When an air slide table comes home, a shock absorber takes out the speed. This small buffer then makes the last contact between the moving front plate and the fixed body, and sets the resting position.

- The gap between plate and body at rest is 2 mm.
- The plate has a 3 mm hole through a 4 mm web. On the far side the hole opens into a pocket 5 mm wide and 4 mm deep, with a tool across its mouth.
- Metal flanges sit on both sides. Their nearest edges can float to within 4 mm of the hole's axis.
- Air holds the table home with up to 119 N.
- It must go in by hand without glue, stay in for millions of cycles, and be replaceable.
- Oil mist and grease are present.
- 5,000 a year.

The part has to cushion and hold itself in place, so I mould it in one piece from TPU, which is soft enough to push through the hole and tough enough to stay.

The pad is 2 mm thick to fill the gap. At 7.5 mm across it keeps 0.25 mm from the floating flanges at their nearest. Its flat face is about 35 mm², so 119 N presses with roughly 3.4 MPa.

A 3 mm stem, 4 mm long, fills the web. Behind it a barb of 3.7 mm catches by 0.35 mm all round. It tapers to 2.3 mm at the tip to start in the hole, and its 1.8 mm length stays well inside the pocket, clear of the tool.

The mould parts along the axis. Pad and barb then both draw freely, where a mould parted across the axis would have to strip the barb. The gate is on the pad's rim, away from the contact face.

The model, in build123d:

```python
"""End bumper. Origin: under its pad; the barb snaps through the end plate."""

from build123d import *

DIE_R = 0.4  # radius of the pad's rim, and length of the barb's full-width band
TABLE_X = -2  # the plate's face, measured from the body's, at rest
FORK_T = 4
PLUG_D = 3
PAD_D, PAD_T, BARB_D, BARB_L = 7.5, -TABLE_X, 3.7, 1.8  # end bumper


def outline(corners, plane=Plane.XY):
    """A closed sketch through (u, v) or (u, v, fillet radius)."""
    with BuildSketch(plane) as sketch:
        with BuildLine():
            Polyline(*[corner[:2] for corner in corners], close=True)
        make_face()
        for u, v, radius in (corner for corner in corners if len(corner) == 3):
            fillet(sketch.vertices().sort_by_distance((u, v, 0))[0], radius)
    return sketch.sketch


def half_section(steps):
    """The sketch of a round piece about Z, through (diameter, z)."""
    return outline([(d / 2, *rest) for d, *rest in steps], Plane.XZ)


with BuildPart() as bumper:
    revolve(half_section([(0, PAD_T), (PAD_D, PAD_T, DIE_R), (PAD_D, 0), (PLUG_D, 0), (PLUG_D, -FORK_T), (BARB_D, -FORK_T),
                          (BARB_D, -FORK_T - DIE_R), (2 * PLUG_D - BARB_D, -FORK_T - BARB_L), (0, -FORK_T - BARB_L)]), Axis.Z)

result = bumper.part
```
